A robot's wrist body hangs in a fork, with a reducer at one end of its axis and a ball bearing at the other. Design the holder for that bearing and its seal. Both must come out while the wrist body stays where it is.

Datum is the fork's seat, facing outward, positive outward. The seat is machined to 206 mm and has a 174.1 mm bore, 23 mm deep, which ends at the gap where the wrist swings. The bearing, 110 × 150 × 20, sits from −8 to +12 mm. The seal, 145 × 165 × 12, sits from −23 to −11 mm. The wrist's shaft has a 145 mm collar as far as −10 mm, and is 116 mm or less beyond it. An encoder head stands on your outer face, 88 mm from the axis, on two M4 screws 22 mm apart. It reads a 158 mm ring on the wrist's shaft, which begins 1.5 mm off that face and is taken off before the bearing. A cable clamp with an M6 stud needs a place there too.

The bearing carries up to 5 kN radially. Make 40 a year.

To come out past a wrist that stays in place, bearing and seal need a common sleeve that pulls outward. This one is a flanged ring, turned from 42CrMo4 tube.

The 174 mm spigot fills the fork's bore and ends flush with the gap. Its wall round the bearing is 12 mm. A 3 mm lip between the two seats keeps the seal apart from the bearing, and gives the bearing its stop. Its bore is 146 mm where it passes the shaft's collar. At that size throughout, with a 0.8 mm chamfer, it would hardly stop the bearing: its flat would begin at 147.6 mm, while the bearing's corner, at least 1.1 mm, ends the ring's face at 147.8 mm or less. So the lip's last millimetre, from −9 to −8 mm, closes in to 143 mm, and its edge toward the bearing is broken by only 0.2 mm. The flat then begins at 143.4 mm, and up to 2.2 mm of the ring's face rests on it all round; the shaft's collar ends 1 mm short of it. The bearing's seat is ground 0.02 mm under size for a light press fit, and the spigot is ground too.

The flange is 202 mm across and 14 mm thick. Six M6 screws on a 188 mm circle hold it. Two more M6 holes on that circle are threaded through, so that screws in them press on the fork and jack the cartridge out. In service one of these threads holds the cable clamp. Two M4 threads carry the encoder head.

CAD program (build123d, mm):

```python
"""Bend cartridge."""

import math
from typing import NamedTuple
from build123d import *

class Bolts(NamedTuple):
    """A pattern of screws; grip lies between the heads and the tapped face."""
    size: int
    length: int
    grip: float
    spots: tuple
    kind: str = "Cap screw"


class Holes(NamedTuple):
    """Like holes, which run down the z of at."""
    at: Location
    spots: tuple
    d: float
    depth: float
    thread: float = 0
    pitch: float = 0
    thread_depth: float = 0
    sink_d: float = 0
    sink: float = 0
    ream: bool = False
    mouth: float = 0


class Turned(NamedTuple):
    """A round piece from z = start: steps of (diameter, z where the step ends), with the end diameter on a cone."""
    start: float
    outside: tuple
    inside: tuple = ()


class Bearing(NamedTuple):
    bore: int
    outer: int
    width: int
    inner_bolts: Bolts = None
    outer_bolts: Bolts = None


def polar(radius, angle):
    return radius * math.cos(math.radians(angle)), radius * math.sin(math.radians(angle))


def ring(circle, count, start=0):
    return tuple(polar(circle / 2, start + 360 * k / count) for k in range(count))


def fan(circle, *angles):
    return tuple(polar(circle / 2, side * angle) for side in (1, -1) for angle in angles)


PITCH = {3: 0.5, 4: 0.7, 5: 0.8, 6: 1, 8: 1.25, 10: 1.5, 12: 1.75, 16: 2, 20: 2.5}
CLEARANCE = {3: 3.4, 4: 4.5, 5: 5.5, 6: 6.6, 8: 9, 10: 11, 12: 13.5, 16: 17.5}
COUNTERBORE = {5: 10, 6: 11, 8: 15, 10: 17.5, 12: 20, 16: 26}
LEAD_IN = 0.8
TIGHT = 0.02
STEADY_BEARING = Bearing(110, 150, 20)
FORK_GAP = 103
FORK_WEB = -140
BEND_SEAL = Bearing(145, 165, 12)
CARTRIDGE, CARTRIDGE_FLANGE, CARTRIDGE_CIRCLE, JACK_ANGLE = 174, 202, 188, 50
CARTRIDGE_SCREWS, JACK_SPOTS = Bolts(6, 22, 14, fan(CARTRIDGE_CIRCLE, 25, 75, 150)), ring(CARTRIDGE_CIRCLE, 2, JACK_ANGLE)
CARTRIDGE_SEAT, BEND_BEARING_SEAT = FORK_WEB + CARTRIDGE_SCREWS.grip, 20  # the second lies so far under the wrist body
WRIST_FACE = 98
SCALE_SECTION = 8
HEAD_SIZE = (16, 36, 16)
HEAD_GAP = 1
HEAD_OFFSET = SCALE_SECTION + HEAD_GAP + HEAD_SIZE[0] / 2
WRIST_SCALE = 158
WRIST_HEAD = WRIST_SCALE / 2 + HEAD_OFFSET - SCALE_SECTION
HEAD_SCREWS = Bolts(4, 22, HEAD_SIZE[2], ((0, -11), (0, 11)))


def up(z):
    return Pos(0, 0, z)


def turn(angle):
    return Rot(0, 0, angle)


def outline(corners):
    """A polygon; a corner's third number is its radius, or if negative its chamfer."""
    with BuildSketch() as sketch:
        with BuildLine():
            Polyline([corner[:2] for corner in corners], close=True)
        make_face()
        for x, y, size in (corner for corner in corners if len(corner) == 3):
            (fillet if size > 0 else chamfer)(sketch.vertices().sort_by_distance((x, y, 0))[0], abs(size))
    return sketch.sketch


def spun(corners):
    """The outline of (radius, z) corners, revolved about z."""
    with BuildPart() as body:
        revolve(Plane.XZ * outline(corners), Axis.Z)
    return body.part


def tapped(at, bolts):
    pitch = PITCH[bolts.size]
    return threaded(at, bolts.spots, bolts.size, math.ceil(bolts.length - bolts.grip + 2 * pitch))


def threaded(at, spots, size, depth, pitch=0, mouth=0):
    pitch = pitch or PITCH[size]
    return Holes(at, spots, round(size - pitch, 1), math.ceil(depth + 3 * pitch), size, pitch, depth, mouth=mouth)


def cleared(at, bolts, through, under_head=None):
    """Clearance holes from the face at; counterbored where less than the wall lies under the heads."""
    sink = max(through - (under_head or bolts.grip), 0)
    return Holes(at, bolts.spots, CLEARANCE[bolts.size], through + 1, sink_d=COUNTERBORE[bolts.size] if sink else 0, sink=sink)


def drill(groups):
    """Cuts the holes out of the part that is being built."""
    tools = []
    for holes in groups:
        r, wide = holes.d / 2, max(holes.thread, holes.d) / 2
        corners = [(0, 0.5), (wide, 0.5)]
        if holes.sink:
            corners = [(0, 0.5), (holes.sink_d / 2, 0.5), (holes.sink_d / 2, -holes.sink), (wide, -holes.sink)]
        if holes.mouth:
            corners = [(0, 0.5), (holes.mouth / 2 + 0.5, 0.5), (wide, wide - holes.mouth / 2)]
        if holes.thread:
            corners += [(wide, -holes.thread_depth), (r, -holes.thread_depth)]
        tool = spun([*corners, (r, -holes.depth), (0, -holes.depth - 0.6 * r * (not holes.ream))])
        tools += [holes.at * Pos(*spot) * tool for spot in holes.spots]
    add(tools, mode=Mode.SUBTRACT, clean=False)


def contour(start, steps, side):
    """The (radius, z) corners of a turned outside (side 1) or inside (side -1), with a lead-in on each edge."""
    corners, z0 = [], start
    for k, (d, z1, *taper) in enumerate(steps):
        r, lip = d / 2, d / 2 - side * LEAD_IN
        first, last = (d > 0 and (not 0 <= n < len(steps) or side * (d - steps[n][0]) > 2 * LEAD_IN) for n in (k - 1, k + 1))
        corners += [(lip, z0), (r, z0 + LEAD_IN)] if first else [(r, z0)]
        corners += [(taper[0] / 2, z1)] if taper else [(r, z1 - LEAD_IN), (lip, z1)] if last else [(r, z1)]
        z0 = z1
    return list(dict.fromkeys(corners))


def turned(shape):
    inside = shape.inside or ((0, shape.outside[-1][1]),)
    return spun(contour(shape.start, shape.outside, 1) + contour(shape.start, inside, -1)[::-1])


CARTRIDGE_TOP = FORK_GAP + CARTRIDGE_SEAT
BEARING_FLOOR = WRIST_FACE + BEND_BEARING_SEAT + CARTRIDGE_SEAT
STOP_BORE, STOP_WIDTH, STOP_BREAK = 143, 1, 0.2  # the lip closes in under the bearing, where a full lead-in would take too much of its flat
CARTRIDGE_SHAPE = Turned(CARTRIDGE_TOP, ((CARTRIDGE, 0), (CARTRIDGE_FLANGE, CARTRIDGE_SCREWS.grip)),
                         ((BEND_SEAL.outer, CARTRIDGE_TOP + BEND_SEAL.width), (BEND_SEAL.bore + 1, BEARING_FLOOR - STOP_WIDTH),
                          (STOP_BORE, BEARING_FLOOR, STOP_BORE + 2 * STOP_BREAK),
                          (STEADY_BEARING.outer - TIGHT, CARTRIDGE_SCREWS.grip)))
BEND_HEAD = up(CARTRIDGE_SCREWS.grip) * turn(100) * Pos(WRIST_HEAD, 0)
CARTRIDGE_HOLES = [cleared(up(CARTRIDGE_SCREWS.grip), CARTRIDGE_SCREWS, CARTRIDGE_SCREWS.grip), tapped(BEND_HEAD, HEAD_SCREWS),
                   threaded(up(CARTRIDGE_SCREWS.grip), JACK_SPOTS, CARTRIDGE_SCREWS.size, CARTRIDGE_SCREWS.grip + 3)]
shape = CARTRIDGE_SHAPE
holes = CARTRIDGE_HOLES
gaps = ()

with BuildPart() as piece:
    add(turned(shape))
    if gaps:
        add(gaps, mode=Mode.SUBTRACT)
    if holes:
        drill(holes)

result = piece.part
```
